When a rack of wafer frames is lifted off a table, this part must block all twelve slots by itself, and free them when the rack is set down. Datum: table level, channel centre, inner face of the wall; y outward, z up, mm.
- Channel in the aluminium wall: 22 wide, 10.5 deep, z 15.5 to 193, open inward. Its inside corners, and those of the notch below, have a radius of 3.
- Slots 4.9 high and 7.5 deep, with ribs 7.78 thick; the ribs above the slots are centred at z 27.23 + 12.68n.
- Below the channel an outside notch, 24 wide and open to the table, runs from y 7.15 to the wall's face at y 12, up to z 19.5. From z 12 up it starts at y 5.5, so that the foot of a tilted part can go through.
- A window 6 wide, z 157.6–169.8, pierces the 1.5 wall behind the channel. An M3 head, 5.5 × 3, can run there.
- A cover's edge at y 7.25, z 182–183, can keep the part in.
- Frames, 1.2 thick, may push forward with 25 N.
- No grease; washed. 500 a year.

Gravity is the one drive that needs no spring or grease. The part is a comb whose foot stands on the table, with its teeth level with the ribs. Lifted, it drops 6.34 mm, half a pitch. Each tooth is 7.78 mm high, like a rib, and covers its 4.9 mm slot with 1.44 mm to spare above and below.

I mill it from 6061-T6, with the teeth measured from the foot, and anodise it for sliding. It weighs about 72 g, so only 0.7 N pulls it down. The play is 0.15 mm per side, at 21.7 mm wide.

The back is 2.7 mm thick. The foot is 4.2 mm and fills the notch nearly flush with the wall. A 2.5 mm ramp on it helps it over an edge. The back runs up to 192.5 mm, so its tail stays behind the cover's edge even when dropped. The top tooth is tapped M3 for the screw whose head ends the stroke in the window.

The model, in CadQuery:

```python
"""Lock comb. x runs up from the foot, z from the back to the tips of the teeth."""

import cadquery as cq

WIDTH = 288
HEIGHT = 205
RIB_SPAN, SLOT_SPAN = 264, 279
SLOTS, PITCH, SLOT_W, FIRST_FLOOR = 12, 12.68, 4.9, 18.44  # the first slot's lower face stands 18.44 over the base
PLATE = (WIDTH - RIB_SPAN) / 2
SLOT_DEPTH = (SLOT_SPAN - RIB_SPAN) / 2
SLOT_Z = [FIRST_FLOOR + SLOT_W / 2 + i * PITCH for i in range(SLOTS)]
EDGE = 0.5
CORNER = 3  # inside corners of the channel and notch; the comb's ends are rounded to suit
FRAME_H = 12
FRAME_Z = HEIGHT - FRAME_H
NOTCH_HIGH = 19.5
CHANNEL_DEPTH, COMB_PLAY, FOOT_PLAY = 10.5, 0.15, 0.5
COMB_W, TOOTH_R = 21.7, 1.5
COMB_H, FOOT_H = FRAME_Z - FOOT_PLAY, NOTCH_HIGH - FOOT_PLAY  # the comb's tail runs behind the cover's edge, which keeps it in
COMB_T = CHANNEL_DEPTH - 2 * COMB_PLAY
COMB_BACK = CHANNEL_DEPTH - SLOT_DEPTH - 2 * COMB_PLAY
FOOT_PAD = PLATE - CHANNEL_DEPTH  # the foot fills its notch out to the plate's face
FOOT_RAMP = 2.5  # lifts the hanging foot over an edge
TOOTH_H = PITCH - SLOT_W
TOOTH_Z = [z + PITCH / 2 for z in SLOT_Z]
GUIDE_Z = TOOTH_Z[-1]
WINDOW_W = 6
GUIDE_HEAD_H = 3
GUIDE_SINK = GUIDE_HEAD_H - FOOT_PAD - COMB_PLAY  # the stop screw's head ends flush with the plate


def comb_bar(length, thickness):
    return (
        cq.Workplane("XY")
        .box(length, COMB_W, thickness, centered=(False, True, False))
        .edges("|Z")
        .fillet(CORNER)
    )


teeth = (
    cq.Workplane("XY")
    .pushPoints([(z, 0) for z in TOOTH_Z])
    .box(TOOTH_H, COMB_W, COMB_T, centered=(True, True, False))
    .edges("|Z")
    .fillet(TOOTH_R)
)
ramp = cq.Workplane("XZ", origin=(0, 0, COMB_BACK)).polygon(4, 2 * FOOT_RAMP).extrude(COMB_W, both=True)

comb = (
    comb_bar(COMB_H, COMB_BACK)
    .union(comb_bar(FOOT_H, FOOT_PAD).translate((0, 0, -FOOT_PAD)))
    .union(teeth)
    .faces("<Z or >Z")
    .edges()
    .chamfer(EDGE)
    .cut(ramp)
)

guide = cq.Plane(origin=(GUIDE_Z, 0, 0), xDir=(1, 0, 0), normal=(0, 0, -1))
result = comb.copyWorkplane(cq.Workplane(guide)).pushPoints([(0, 0)]).cboreHole(3, WINDOW_W, GUIDE_SINK)
```
